Two of these carry the push handle of a floor scrubber, so we need 600 a year.

Take the rear face of the steel bracket as zero. The handle is a steel tube, 22 × 1.5, whose centre line passes 70 behind that face. The bracket has a 9 mm hole, and an M8 screw driven from its front reaches 14 mm past the face. Nothing else supports the handle.

When someone leans on the middle of the handle, each side takes 250 N downward, acting 110 behind the face. Pushing adds 200 N straight along the part. A rubber sleeve, 40 across, will hide it, so looks do not matter, but wet hands and mops will keep it damp.

Leaning is what counts: 250 N × 110 mm = 27.5 N·m at the bracket, just where the thread has taken out the core.

A 16 mm bar with an 8 mm hole has a section modulus of 377 mm³, which gives 73 MPa, under a third of what S235 bears. At 14 mm it would be 114, which would do here but not at the end face. Mild steel also welds well to the handle's tube.

The stem is turned from bright bar, 70 long, so it ends on the tube's centre line. It enters through a hole in the tube's near wall and is welded there, then painted with the handle. The thread and its end face are masked, and the bracket must be bare under the end face and under the screw's head, as paint there would creep and slacken the screw. Against the damp, the bare faces get a film of grease before they are bolted up, and the thread gets threadlocker. The thread is 18 deep for the screw's 14. Both ends have a 0.5 chamfer.

The weak spot is the small end face. The screw must be tight, with about 11 kN, to keep it from opening under the full load. That is to be tested.

That face sets the bar's size. It touches the bracket only from 9 to 15 mm across, so its lower edge bears about 95 MPa from the screw and as much again from leaning: 190, where S235 yields at 235. A 14 mm bar would touch only out to 13 mm, and bear 330. The designers of tube and sleeve are asked to open their holes by 2 mm, to 16.2, and the sleeve's room for the weld by as much.

The part in FreeCAD (millimetres):

```python
"""Bar stem, drawn along z, which runs rearward from the bracket's rear face at z = 0.

The places of handle and bracket below are in the scrubber's coordinates: x right, y forward, z up from the floor.
"""

import math
import FreeCAD as App
import Part
from FreeCAD import Vector

BAR_RADIUS = 380
BAR_TILT = 14
BAR_APEX = (0, -245, 946)
POST_X = 172


def rod(d, z0, z1):
    """A round boss or hole along z."""
    return Part.makeCylinder(d / 2, abs(z1 - z0), Vector(0, 0, min(z0, z1)))


BAR_PLACE = App.Placement(Vector(*BAR_APEX), App.Rotation(Vector(1, 0, 0), -BAR_TILT)) * App.Placement(
    Vector(0, BAR_RADIUS, 0), App.Rotation()
)  # the centre of its arc
BRACKET_Y = -135  # the face that the bar is bolted to
STEM_D = 16  # the end face needs this width to bear screw and leaning


def bar_spot(angle):
    """A place on the bar's centre line, z along the tube."""
    turn = App.Placement(Vector(0, 0, 0), App.Rotation(Vector(0, 0, 1), angle))
    return BAR_PLACE * turn * App.Placement(Vector(0, -BAR_RADIUS, 0), App.Rotation(Vector(0, 1, 0), 90))


STEM_SPOT = bar_spot(math.degrees(math.asin(POST_X / BAR_RADIUS)))
STEM_AT = STEM_SPOT.Base
STEM_LENGTH = round(BRACKET_Y - STEM_AT.y)
STEM_TAP = 18

stem = rod(STEM_D, 0, STEM_LENGTH)
stem = stem.makeChamfer(0.5, [e for e in stem.Edges if isinstance(e.Curve, Part.Circle)])
stem = stem.cut(rod(8, 0, STEM_TAP))

result = stem
Part.show(result)
```
